The rear axle of a delivery robot hangs on a trailing frame that swings about a crosswise line. This part is the front member of that frame and holds its pivots.

- Pivot plates: inner faces 187.5 mm each side of the centre. Each has a bush with a 1 mm flange on the inside, then a shim of 1 mm nominal. Leave 0.3 mm of play a side.
- Pivot screws enter from outside on the pivot line. They have a 12 mm shoulder and an M10 thread 16 mm long.
- Two trailing arms of 25 mm square section are welded to its rear, centred 140 mm each side. Their front ends lie 12.5 mm behind the pivot line, and their middle is level with it.
- Load: up to 1.5 kN across either pivot, in any direction.
- Swing: about 7° each way.
- Outdoors, with road splash. 40 a year.

The pivot screws need deep threads in the ends, and the arms need a flat face to weld to. A solid 25 mm square bar of S235 gives both with two saw cuts; a tube would need welded plugs.

The length follows from the plates: 187.5 less 1 mm flange, 1 mm shim and 0.3 mm play is 185.2 mm a side, so 370.4 mm in all. Each end has an M10 thread 20 mm deep on the axis, enough for the screw's 16 mm.

The middle of the bush lies about 51 mm outside the arm's centre. So 1.5 kN gives 77 N m, and on 25³/6 = 2,604 mm³ that is 30 MPa if the load is square to a face, and √2 times as much, 42 MPa, if it lies along a diagonal, against a yield of 235. The section is chosen for threads and welds, and strength follows. The 25 mm height also matches the arms, so the joint is flush above and below. It is powder coated after welding.

The part in CadQuery (millimetres):

```python
"""Swing bar."""

import cadquery as cq

PITCH = {3: 0.5, 4: 0.7, 5: 0.8, 6: 1, 8: 1.25, 10: 1.5, 12: 1.75}
PIVOT_PLAY = 0.3
SHIM = (12.1, 18, 1)  # DIN 988; each pivot is shimmed to its play with 0 to 2 mm, as the welded frame comes out
BUSH_FLANGE = 1
TUBE = 25
BAY_X = 200
PIVOT_GAP = BUSH_FLANGE + SHIM[2] + PIVOT_PLAY
SWING_HALF = BAY_X - TUBE / 2 - PIVOT_GAP


def tapped(body, face, size, depth):
    """Blind threads, with three pitches of core hole under them."""
    return (
        body.faces(face)
        .workplane(origin=(0, 0, 0))
        .hole(size, depth)
        .faces(face)
        .workplane(origin=(0, 0, 0))
        .hole(round(size - PITCH[size], 1), depth + 3 * PITCH[size])
    )


part = cq.Workplane("XY").box(2 * SWING_HALF, TUBE, TUBE)
for end in (">X", "<X"):
    part = tapped(part, end, 10, 20)

result = part
```
